A pool robot collects dirt in baskets that lift out upward, and each takes 7.5 m³/h and 0.5 kg of wet debris. With z from the pool floor and x, y from the robot's middle, water enters through an upright throat, 141.4 × 25.4 mm outside, centred at x = 91, y = 73; it rises from a land at z = 19.5 to z = 34. The room is x = ±175; in y it begins at 54.5, or at 45 above z = 134, and ends at 90 below z = 89 and at 130 above. Into it stand screw bosses, to x = ±167 at y = 112 below z = 96, and ribs that guide the basket with 0.6 mm of play or a little more: at y = 79 they leave x = ±164.8 at z = 62 and ±165.9 at z = 125, and at x = ±120 they leave y = 57.8 to 88.5 at z = 19.5 and 57.4 to 88.9 at z = 52. On its way out the basket, with its cover, passes between y = 52 and 121.5 at x = 0. Water leaves towards +y through two filter panels, 160 long, 70 high and 22 deep, which drop in from above. A rubber flap, 142 × 28 mm, with three 3 mm studs 55 mm apart, keeps dirt from falling back. A cover closes the top at z = 166 and hooks under ledges at x = ±80 on both long sides, 11 mm below the rim. 20,000 a year.

The room is narrow below and wide above, and the basket follows it: a trough under a wider chamber. PP is light and tough when dropped on stone. Walls are 2 mm with 1° of draft.

On one side of the trough a chute slips over the throat with 0.3 mm of play and a flared mouth. Water rises to z = 95 and lifts the flap there. Sand sinks into the rest of the trough beside the chute, out of the flow. The chute is cored from below against the outer wall's draft, so its long walls thicken from about 1.5 mm at the foot to 3.7 mm at the top. That costs some cooling time.

The panels stand on the upper floor behind a low sill, between two stops. The flow presses them against the far wall, where six windows of 48 × 52 mm let the water out at about 0.14 m/s. A slide forms these; all else draws upright. About 1.2 litres remain for debris.

CAD program (CadQuery, mm):

```python
"""Basket. Water rises through the chute and leaves by the far wall; sand settles in the trough beside the chute."""

import math
import cadquery as cq

THIN = 2
RIB = 1.5
DRAFT = 1
FINE = 0.7  # draft on ribs, in bores and on faces that fit
SLOPE = math.tan(math.radians(DRAFT))
INTAKE_AT = (91, 73)
THROAT = (141.4, 25.4)
INLET, INLET_Y = (137, 18), 76  # at the top of the chute
STUDS, STUD_PITCH, STUD_D, STUD_OFFSET = 3, 55, 3, 12.5
BASKET_X, BASKET_Y, TROUGH_Y = 166, (56, 118), 88
BASKET_Z, STEP_Z = (19.5, 166), 93
CHUTE_X = 18
LATCH_X = 80
LATCH_W = 20
LATCH_L = 11
LATCH_LEDGE = 1.5
PANEL = (160, 70, 22)
PANEL_X = 80.1
PANEL_Z = 130.1
WINDOW, WINDOW_PITCH, WINDOW_Z = (48, 52), 51.5, 126


def both(x, y):
    """A place and its mirror image in x."""
    return [(-x, y), (x, y)]


def pad(size, z0, z1, at=((0, 0),), r=0, draft=DRAFT, on="XY"):
    """Blocks of that size at z0 that run to z1 and narrow by their draft; r rounds the upright corners."""
    outline = cq.Sketch().rect(*size)
    if r:
        outline = outline.vertices().fillet(r)
    return cq.Workplane(on).workplane(offset=z0).pushPoints(at).placeSketch(outline).extrude(z1 - z0, taper=draft)


def studs(x, y):
    """The studs of the flap over a window there."""
    return [(x + STUD_PITCH * (k - STUDS // 2), y - math.copysign(STUD_OFFSET, y)) for k in range(STUDS)]


def basket_draft(z):
    """How far a basket's walls have drawn in at the height z."""
    return (BASKET_Z[1] - z) * SLOPE


def basket_room(inset):
    """The basket's outside, or with an inset the room in it: a wide top over a narrow trough."""
    (near, far), (foot, top) = BASKET_Y, BASKET_Z
    back = TROUGH_Y + basket_draft(STEP_Z) + 1
    width = 2 * (BASKET_X - inset)
    upper = pad((width, far - near - 2 * inset), top, STEP_Z + inset, [(0, (near + far) / 2)], 5 - inset)
    trough = pad((width, back - near - 2 * inset), top, foot + inset, [(0, (near + back) / 2)], 5 - inset)
    return upper.union(trough)


FAR_WALL = cq.Plane(
    origin=(0, BASKET_Y[1] - THIN - basket_draft(PANEL_Z), PANEL_Z), xDir=(1, 0, 0), normal=(0, -1, SLOPE)
)


def panel_front(z):
    """y of the filter panels' open face at the height z."""
    return BASKET_Y[1] - THIN - basket_draft(z) - PANEL[2]


def windows(x, y):
    return [(x + k * WINDOW_PITCH, y) for k in (-1, 0, 1)]


foot, top = BASKET_Z
x, y = INTAKE_AT
floor = STEP_Z + THIN

basket = basket_room(0)
for wall in BASKET_Y:
    basket = basket.union(
        pad((LATCH_W + 2, 2 * LATCH_LEDGE), top, top - LATCH_L, both(LATCH_X, wall), draft=FINE)
    )

chute_block = (
    cq.Workplane("XZ", origin=(0, y, 0))
    .polyline(
        [
            (CHUTE_X, floor),
            (CHUTE_X + 200, floor),
            (CHUTE_X + 200, foot - 1),
            (CHUTE_X - (floor - foot + 1) * SLOPE, foot - 1),
        ]
    )
    .close()
    .extrude(50, both=True)
)
basket = basket.cut(basket_room(THIN).cut(chute_block))

# the panels stand behind this sill, between two stops
sill = pad((2 * BASKET_X - 6, RIB), floor, floor + 3, [(0, panel_front(floor) - 0.2 - RIB / 2)])
stops = pad(
    (3, PANEL[2]),
    floor,
    floor + 6,
    both(PANEL_X + PANEL[0] / 2 + 1.7, panel_front(floor) + PANEL[2] / 2 + 0.5),
)
basket = basket.union(sill).union(stops)

# the chute, which slips over the throat
basket = basket.cut(pad([v + 0.6 for v in THROAT], foot, STEP_Z, [(x, y)], 3, FINE))
basket = basket.cut(pad([v + 1.4 for v in THROAT], foot, foot + 1.5, [(x, y)], 3.4, 20))
basket = basket.cut(pad(INLET, STEP_Z, floor, [(x, INLET_Y)], 3, 0))
basket = basket.cut(
    cq.Workplane("XY", origin=(0, 0, STEP_Z))
    .pushPoints(studs(x, INLET_Y))
    .circle((STUD_D + 0.1) / 2)
    .extrude(THIN)
)

openings = [spot for middle in both(PANEL_X, WINDOW_Z - PANEL_Z) for spot in windows(*middle)]
basket = basket.cut(pad(WINDOW, 0.5, -THIN - 0.5, openings, 3, 0, on=FAR_WALL))

result = basket
```
